Please design the flat support under a plug-in card's circuit board. It stiffens the board and closes the card's underside. We need 3,000 a year, at most 200 g each.

Datum: x from the card's middle, y back from its face, in mm.
- Hold the board 4 mm above your upper face at (-145.2, 108), (-54, 136), (68.3, 136), (-147.3, 212.7), (-19.5, 218), (148.4, 218), (-42.3, 98.3), (-65.1, 88), (-9, 88.8), (2.1, 88), (95.2, 88), (105.5, 58.2). The threads that come down there are M2 at the three places behind y 200 and M3 at the other nine.
- M2.5 threads above you: x -43.7, 4.5, 53, 98.6 at y 43; x ±145.5 at y 5.9. Nothing may stand below your lower face.
- M3 screw ends come down to you at x ±121 and ±134, y 5.9.
- The front's recess fills x -93 to 116 at y 1, narrowing to -83 to 106 at y 37.5.
- Pivot pins at x ±153, y 5.9 are fitted from below.
- Fuses at (-136.5, 210.5) and (-128, 210.5) must be visible from below.
- An insulating film, 0.25 thick, is glued to your upper face; it has its own window for the fuses.
- Board: 321 wide, rear edge at 228.5.

The limit of 200 g settles the material. The outline covers about 610 cm², so at 1 mm thick it weighs some 0.16 kg in aluminium and 0.48 kg in steel. I take 5052-H32 sheet and have it laser-cut flat, with no bends.

Twelve holes of 4.2 mm take self-clinching standoffs, which hold the board at its height. The six M2.5 screws come from below through 3.4 mm holes. Their countersinks are 4.7 mm wide and only 0.65 mm deep, which leaves 0.35 mm of straight hole. They need screws with a thin, undercut head to lie flush. Four plain 3.4 mm holes clear the ends of the M3 screws.

The sheet is 309 mm wide and ends at y 224, inside the board's edges. In front it follows the recess with a small gap. Its front corners stop at x ±150, so the pivot pins at ±153 pass outside it. A window of 17.5 × 8 mm shows both fuses.

The part in FreeCAD (millimetres):

```python
"""Carrier."""

import FreeCAD as App
import Part
from FreeCAD import Vector
from math import radians, tan

CARRIER_W = 309
CARRIER_BACK = 224
CARRIER_T = 1
M3_SCREWS = [(-145.2, 108), (-54, 136), (68.3, 136)]
M2_SCREWS = [(-147.3, 212.7), (-19.5, 218), (148.4, 218)]
FUSES, FUSE_WINDOW = [(-136.5, 210.5), (-128, 210.5)], (9, 8)  # under the board, over a window in carrier and film
CLINCH_D = 4.2
FACE_T = 1
RECESS_X, RECESS_W, RECESS_D, SLOPE = 11.5, 188, 36.5, 15
FLANGE = 11
LUGS = [(x, 43) for x in (-43.7, 4.5, 53, 98.6)]
FACE_CSK, FACE_HOLE = 4.7, 3.4  # for undercut heads
HOLDER_D = 9.8
PIVOT_X = 153
PIVOT_Y = FACE_T + HOLDER_D / 2
HOLDER_TOP = (-19, -32)
HOLDER_UNDER = -7.5
HOLDER_SCREWS = [(s * (PIVOT_X + x), PIVOT_Y) for s in (-1, 1) for x in HOLDER_TOP]
FOOT_SCREWS = [(s * (PIVOT_X + HOLDER_UNDER), PIVOT_Y) for s in (-1, 1)]
CARRIER_SCREWS = LUGS + FOOT_SCREWS
SMOOTH_SCREWS = [(-42.3, 98.3), (-65.1, 88), (-9, 88.8)]
CROSSCUT_SCREWS = [(2.1, 88), (95.2, 88), (105.5, 58.2)]
SPACERS = SMOOTH_SCREWS + CROSSCUT_SCREWS


def slope(side, y, behind=0):
    """The point at y on the recess's left (-1) or right (1) wall, or some way behind it."""
    return RECESS_X + side * (RECESS_W / 2 + (RECESS_D - y) * tan(radians(SLOPE)) + behind), y


def notched(width, back, front, floor, notch, corner):
    """The corners (x, y, radius) of the carrier: notched for the recess and for the pivot pins."""
    def half(s):
        hub = s * (PIVOT_X + notch)
        return [(*slope(s, RECESS_D + floor, front + 0.1), 2.8), (*slope(s, front, front + 0.1), 1.5), (hub, front, 1), (hub, FLANGE, 0.5),
                (s * width / 2, FLANGE, 1), (s * width / 2, back, corner)]
    return half(1) + half(-1)[::-1]


def fuse_window():
    length = FUSES[1][0] - FUSES[0][0] + FUSE_WINDOW[0]
    corner = Vector(FUSES[0][0] - FUSE_WINDOW[0] / 2, FUSES[0][1] - FUSE_WINDOW[1] / 2, 0)
    window = Part.makeBox(length, FUSE_WINDOW[1], CARRIER_T, corner)
    return window.makeFillet(1.5, [e for e in window.Edges if e.BoundBox.ZLength > CARRIER_T / 2])


def carrier_blank():
    corners = notched(CARRIER_W, CARRIER_BACK, FACE_T + 0.2, FACE_T + 0.2, -3, 3)
    points = [Vector(x, y, 0) for x, y, _ in corners]
    blank = Part.Face(Part.makePolygon(points + points[:1])).extrude(Vector(0, 0, CARRIER_T))
    for x, y, radius in corners:
        middle = Vector(x, y, CARRIER_T / 2)
        edge = min(blank.Edges, key=lambda e: e.CenterOfMass.distanceToPoint(middle))
        blank = blank.makeFillet(radius, [edge])
    for d, places in (CLINCH_D, M3_SCREWS + M2_SCREWS + SPACERS), (FACE_HOLE, HOLDER_SCREWS):  # the plain holes clear the ends of the M3 screws from above
        blank = blank.cut([Part.makeCylinder(d / 2, CARRIER_T, Vector(x, y, 0)) for x, y in places])
    return blank.cut(fuse_window())


def countersunk_hole(x, y):
    depth = (FACE_CSK - FACE_HOLE) / 2  # 90 degrees
    head = Part.makeCone(FACE_CSK / 2, FACE_HOLE / 2, depth, Vector(x, y, 0))
    return head.fuse(Part.makeCylinder(FACE_HOLE / 2, CARRIER_T - depth, Vector(x, y, depth)))


# the countersinks open downwards
result = carrier_blank().cut([countersunk_hole(x, y) for x, y in CARRIER_SCREWS])
Part.show(result)
```
